- Job: carry the middle of a battery tray in a drone's nose, and hold the thin belly shell in shape there.
- Datum: x aft from the nose, y from the centreline, z up from the ground.
- Position: front face at x 379.
- Tray above: flat underside at z 277, 104 mm to each side. Over the frame it has a window on each side, from y 16.5 to 66.5.
- Shell: 1.5 mm wall. Its outer surface is at y ±178 at z 371, ±171 at z 333, ±138 at z 277 and ±111 at z 260, with the keel at z 245.
- A strip backs the shell's seam, with its underside at z 368.
- Batteries fill y ±82 up to z 409 and must lift straight out.
- Load: 7 kg of batteries at 3 g, about 210 N down.
- Dry interior, -10 to 45 °C.
- 100 a year.

The frame must hold up 210 N without closing the space above the tray, so it is a shallow U. I cut it by laser from 6 mm plywood, which bonds well to the shell and needs no tool.

Its outer edge follows the shell with 0.1 mm left for glue. The flat floor at z 277 is 212 mm wide, slightly more than the tray. Under the centreline the wood is about 30 mm deep. The tray rests on it only beside the two windows. Half of the load, 105 N, centres on y 41 on each side, and bends the floor by 105 × (106 - 41) = 6,800 N mm, or about 7 MPa.

From the floor's ends the inner edge slopes outward into two arms, which spread the load up the sides of the shell. They narrow from about 20 mm at z 333 to 14 mm at the top. They stop at z 367, 1 mm below the seam strip, so the frame can be bonded in before the strip. They stand at least 24 mm outside the batteries, which still lift straight out.

The model, in build123d:

```python
"""Pack frame. In the solid, x runs across from the centreline, y up from the ground, and z aft from the frame's front face. The tables and the pod_ functions keep the brief's x, y and z."""

import functools
import math
from build123d import *

BOND = 0.1  # epoxy line between a skin and what lies in it
POD_ROWS = [  # x, half width at the chine, top, keel
    (0, 0, 311, 311), (15, 29, 353, 299), (50, 68, 397, 285), (110, 110, 442, 270), (200, 148, 485, 255),
    (320, 173, 511, 246), (470, 182, 515, 244), (620, 182, 505, 244), (770, 176, 497, 244), (900, 168, 496, 245),
    (1100, 155, 493, 249), (1280, 131, 485, 261), (1430, 96, 471, 279)]
POD_FULLNESS = {1: 2.2, -1: 3}  # above and below the chine; 2 is an ellipse
POD_LEAN, POD_WALL = 8, 1.5
SEAM_X = 770
CHINE_RISE = 9  # the chine climbs from the nose to the wing at this angle
FLOOR_Z = 277
PAYLOAD_Z = 289
FLOOR_FRAMES = {  # front face, thickness, height and half width of the floor, the bow whose plate it stands on
    "pack": (379, 6, FLOOR_Z, 106, None), "first": (677, 9, PAYLOAD_Z, 106, "front"), "second": (720, 9, PAYLOAD_Z, 106, "front"),
    "third": (1209, 9, 298, 60, "rear"), "fourth": (1252, 9, 298, 60, "rear")}
FRAME_ARM = (16, 56, 90)  # at the top, from the shell's outside to its inner edge; heights above the floor of its bend and of its top
LIMBER = 5  # a gap on each side of a belly plate lets liquid by
WING_Z = 433
BOWS = {"front": (703, 240, 120, 105), "rear": (1235, 253, 135, 90)}  # x, top, half of the flat, inner radius
BELLY_PLATE_SIZE = (52, 104, 9.53)


def tan(degrees):
    return math.tan(math.radians(degrees))


def sin(degrees):
    return math.sin(math.radians(degrees))


def cos(degrees):
    return math.cos(math.radians(degrees))


def steps(a, b, count):
    return [a + (b - a) * k / (count - 1) for k in range(count)]


def straight(rows, t):
    """The row at t, on straight lines between the rows."""
    a, b = next(((a, b) for a, b in zip(rows, rows[1:]) if t <= b[0]), rows[-2:])
    return [u + (v - u) * (t - a[0]) / (b[0] - a[0]) for u, v in zip(a[1:], b[1:])]


def fair(rows, t):
    """The row at t, on smooth curves through the rows that never overshoot them."""
    k = next((k for k in range(len(rows) - 1) if t <= rows[k + 1][0]), len(rows) - 2)

    def rate(j):
        a, b = rows[min(max(j, 0), len(rows) - 2)], rows[min(max(j, 0), len(rows) - 2) + 1]
        return [(v - u) / (b[0] - a[0]) for u, v in zip(a[1:], b[1:])]

    def slope(j):
        return [2 * p * q / (p + q) if p * q > 0 else 0 for p, q in zip(rate(j - 1), rate(j))]

    h = rows[k + 1][0] - rows[k][0]
    s = (t - rows[k][0]) / h
    return [(1 + 2 * s) * (1 - s) ** 2 * a + s * (1 - s) ** 2 * h * p + s * s * (3 - 2 * s) * b + s * s * (s - 1) * h * q
            for a, b, p, q in zip(rows[k][1:], rows[k + 1][1:], slope(k), slope(k + 1))]


def parallel(outline, t, off):
    """The section outline(t) of a body, moved outward by off, square to the body's surface."""
    here, there, moved = outline(t), outline(t + 0.01), []
    for k, (p, q) in enumerate(zip(here, there)):
        a, b = here[max(k - 1, 0)], here[min(k + 1, len(here) - 1)]
        nu, nv = (b[1] - a[1]) / math.dist(a, b), (a[0] - b[0]) / math.dist(a, b)
        reach = off * math.hypot(1, ((q[0] - p[0]) * nu + (q[1] - p[1]) * nv) / 0.01)
        moved.append((p[0] + nu * reach, p[1] + nv * reach))
    return moved


def to_level(p, q, level):
    """Where the line from q through p reaches the level."""
    return (p[0] + (q[0] - p[0]) * (level - p[1]) / (q[1] - p[1]), level)


def spline(points):
    return Edge.make_spline([Vector(p) for p in points], parameters=list(range(len(points))))


def ring(*runs):
    """A closed wire: each run of points is a spline, and straight lines join one run to the next."""
    edges = []
    for run, following in zip(runs, runs[1:] + runs[:1]):
        if len(run) > 1:
            edges.append(spline(run))
        if math.dist(run[-1], following[0]) > 1e-6:
            edges.append(Edge.make_line(run[-1], following[0]))
    return Wire(edges)


def chine(x):
    return WING_Z - max(SEAM_X - x, 0) * tan(CHINE_RISE)


def pod_row(x):
    return fair([(math.sqrt(row[0]), *row[1:]) for row in POD_ROWS], math.sqrt(x))


def arch(half, high, fullness, lean, count):
    """Points over a superelliptic arch whose sides lean in."""
    points = []
    for angle in steps(0, 180, count):
        r = (abs(cos(angle)) ** fullness + abs(sin(angle)) ** fullness) ** (-1 / fullness)
        points.append(((half - min(high * tan(lean), half / 2) * r * sin(angle)) * r * cos(angle), high * r * sin(angle)))
    return points


@functools.cache
def pod_line(x, side, inset=0, past=0, count=25):
    """(y, z) over the upper (1) or lower (-1) half of the pod at x, inset from its skin, ending past the chine."""
    def outline(at):
        half, top, keel = pod_row(at)
        high = top - chine(at) if side > 0 else chine(at) - keel
        return [(y, h + side * chine(at)) for y, h in arch(half, high, POD_FULLNESS[side], POD_LEAN, count)]

    points, level = parallel(outline, x, -inset), side * chine(x) - past
    points[0], points[-1] = to_level(points[0], points[1], level), to_level(points[-1], points[-2], level)
    return [(y, side * h) for y, h in points]


def pod_y(x, z, inset=0):
    """Half width of the pod at x and z."""
    side = 1 if z >= chine(x) else -1
    return straight([(side * h, y) for y, h in pod_line(x, side, inset, 0, 181)[:91]], side * z)[0]


def flat(x, h):
    return (x, h, 0)


def frame_outline(x, ahead=0, step=0):
    """The inside of the pod at x, as a flat outline: x across the pod, y up. Its upper half is taken further ahead, and its lower half steps in."""
    inset = POD_WALL + BOND
    upper, lower = pod_line(x - ahead, 1, inset, -2), pod_line(x, -1, inset + step)
    return Face(ring([flat(*p) for p in upper], [flat(*p) for p in lower[::-1]]))


def plate_z(bow):
    """Where a belly plate lies inside its land."""
    return BOWS[bow][1] + POD_WALL + 0.03


name = "pack"

x, t, floor, half, bow_name = FLOOR_FRAMES[name]
wide, slope, high = FRAME_ARM
inner = [(half, floor), (pod_y(x, floor + slope) - wide - 6, floor + slope), (pod_y(x, floor + high) - wide, floor + high), (250, floor + high), (250, 600)]
with BuildPart() as frame:
    with BuildSketch():
        add(frame_outline(x + t * bool(bow_name)))
        Polygon(*inner, *[(-y, z) for y, z in inner[::-1]], align=None, mode=Mode.SUBTRACT)
        if bow_name:
            with Locations((0, plate_z(bow_name) + BELLY_PLATE_SIZE[2] + BOND / 2)):
                Rectangle(BELLY_PLATE_SIZE[1] + 2 * LIMBER, 30, align=(Align.CENTER, Align.MAX), mode=Mode.SUBTRACT)
    extrude(amount=t)

result = frame.part
```
